Each finger of a gripper is clamped to its sliding jaw by two M10 screws. The screws have clearance, so something else must locate the finger and carry the sideways force. This part sits around each screw, across the joint.

- Seat in the jaw: 14 mm H7, 3 mm deep.
- Seat in the finger: 14 mm H8, 3 mm deep, coaxial with the first.
- The M10 screw passes through the middle and must not touch.
- The two clamped faces must meet fully.
- Sideways force: 5,700 N a finger, shared by two of these parts.
- Fingers are changed by hand at the robot.
- 3,000 a year.

A plain ring does this: turned and parted from C45 bar, hardened, then ground centreless to 13.98 mm h6. It slides into both seats by hand with a few hundredths of play.

The length is 5.6 mm against 6 mm of seat depth, so the ring can never hold the clamped faces apart. The bore of 10.5 mm clears the screw by 0.25 mm all round and leaves a wall of 1.7 mm.

Chamfers of 0.4 mm at both ends help it find the seats. In the shallower engagement 2.2 mm of length still bears, so the pressure is 2,850 / (14 × 2.2) = 93 MPa. Hardening keeps the edges from bruising when fingers are changed.

The part in OpenSCAD (millimetres):

```openscad
// Centring sleeve.

$fn = 96;

sleeve_d = 13.98;
sleeve_bore = 10.5;
sleeve_l = 5.6;
sleeve_edge = 0.4;

// Half section: bore on the left, chamfered outer edges on the right
module sleeve_profile() {
    polygon([
        [sleeve_bore / 2, 0],
        [sleeve_d / 2 - sleeve_edge, 0],
        [sleeve_d / 2, sleeve_edge],
        [sleeve_d / 2, sleeve_l - sleeve_edge],
        [sleeve_d / 2 - sleeve_edge, sleeve_l],
        [sleeve_bore / 2, sleeve_l]
    ]);
}

rotate_extrude() sleeve_profile();
```
